Upright plate in the nose of a vehicle's welded chassis, one on each side of a front axle that swings about the vehicle's length. It holds the axle's pivot lugs and limits the swing. Sizes are from the vehicle's centre at floor level.

- Inner face at y 166. Two lugs butt on it, at x 490 to 498 and 585 to 593, from z 36 to 71.
- It stands on a 5 mm base plate, top at z 36, slotted to suit, and butts on a bulkhead at x 410. A box welded outside takes its sideways bending.
- The axle beam crosses at x 558 to 578. Its underside there is at z 88 when level and must land after 2.75 degrees of swing about z 80.
- A swivelling caster sweeps inward to y 180.
- Loads: 8.4 kN down from the beam when it lands; the lugs then push up with 14 kN, shared by both ribs.
- 600 needed a year.

With the sideways bending taken by the box outside, the loads lie in the rib's own plane, so a flat plate suits it: 8 mm S355, laser cut and welded in. That leaves 6 mm to the caster's sweep.

The rib runs from the bulkhead to x 610, past the front lug, and stands up to z 100. The beam hangs lower than that, so it passes through a notch 30 mm wide, with 5 mm free on each side. The notch's floor is at z 80, level with the pivot. The beam's landing face can then lie on a ray from the pivot and come down flat. On 20 x 8 mm, 8.4 kN presses with 52 MPa.

Under the notch 44 mm of plate remains, and its corners have 4 mm radii. A 40 mm tenon sets the rib in the base plate for welding.

The model, in OpenSCAD:

```openscad
// Caster rib. Drawn as (x, z). Carries the axle lugs; the floor of its notch stops the axle's swing.

$fn = 96;

CLEARANCE = 31;
BASE_T = 5;
PLATE_T = 8;
FLOOR_Z = CLEARANCE + BASE_T;
BAY_X = 410;
TENON = 40;
RIB_END = 610;
RIB_NOTCH = [30, 4];  // width and corner radius of the notch that stops the front axle
BEAM_T = 20;
CASTER_H = 100;
SWING_Z = 80;
AXLE_BEAM_X = 558;

module rounded_rect(size, r) {
    offset(r = r)
        square([size[0] - 2 * r, size[1] - 2 * r], center = true);
}

module rib() {
    linear_extrude(height = PLATE_T)
        difference() {
            union() {
                translate([BAY_X, FLOOR_Z])
                    square([RIB_END - BAY_X, CASTER_H - FLOOR_Z]);
                translate([(BAY_X + RIB_END) / 2, FLOOR_Z])
                    square([TENON, 2 * (BASE_T - 1)], center = true);
            }
            translate([AXLE_BEAM_X + BEAM_T / 2, CASTER_H])
                rounded_rect([RIB_NOTCH[0], 2 * (CASTER_H - SWING_Z)], RIB_NOTCH[1]);
        }
}

rib();
```
